- A steel arm runs along the root of the wearer's thumb. This part keeps the arm off the skin and spreads its pressure.
- The arm is 9.8 mm wide and 2.7 mm thick here, flat on the skin side, with a 5 mm hole through its middle. From 2 mm past the hole's centre, toward the thumb's tip, a wall on one side reaches 3.3 mm further out. From 2.7 mm past it the skin side bends away from the skin, by 0.4 mm at 6.7 mm.
- Nothing may stand out of the hole on the far side.
- Room on the skin side: 16 mm across, 4 mm deep.
- Load: up to 40 N toward the skin, for short spells.
- All-day contact with skin, sweat and soap.
- 200 a year.

The pad is a plain disc, 13.5 mm across and 2.6 mm thick, so at the hole it covers the arm's edges by almost 2 mm on each side. It does not cover the wall toward the thumb's tip, which reaches 8.2 mm from the arm's middle and so at least 1.7 mm past the disc. There only the pad's thickness keeps the steel off the skin, and soft flesh can bulge up to it under load: the wall's skin-side edge must be rounded at 0.5 mm before the arm is worn. At 40 N its 143 mm² press with 0.28 N/mm². The skin-side rim is rounded at 0.5 mm so that it does not cut in.

A stem of 4.7 mm drops into the 5 mm hole and leaves a thin gap for adhesive. Powder printing strays by about 0.2 mm, so a stem drawn at 4.9 mm could come out at 5.1 mm and not go in; this one comes out at 4.9 mm at most. At its slimmest, 4.5 mm, it has 0.25 mm of gap all round, so the pad is centred by eye as it is glued. The model below shows only the pad, so it lacks the rounding of the arm's wall. The stem is 2 mm long in 2.7 mm of arm, so it ends below the far face, and a small chamfer guides it in. Adhesive also fills the wedge under the disc where the arm bends away. PA12 takes paint and washing. At 200 a year it is printed from powder without a mould.

CAD program (CadQuery, mm):

```python
"""Thumb pad."""

import cadquery as cq

EDGE_R = 0.5  # rounding of the skin-side rim
EDGE_BREAK = 0.3  # chamfer at the stem's end
PAD_D = 13.5
PAD_THICK = 2.6
PAD_STEM, PAD_STEM_LENGTH = 5, 2  # the arm's hole; the stem's length
STEM_PLAY = 0.3  # on the diameter: printing strays by 0.2, and adhesive fills the rest

result = (
    cq.Workplane("XY")
    .circle(PAD_D / 2)
    .extrude(-PAD_THICK)
    .faces("<Z")
    .edges()
    .fillet(EDGE_R)
    .union(cq.Workplane("XY").circle((PAD_STEM - STEM_PLAY) / 2).extrude(PAD_STEM_LENGTH))
    .faces(">Z")
    .edges()
    .chamfer(EDGE_BREAK)
)
```
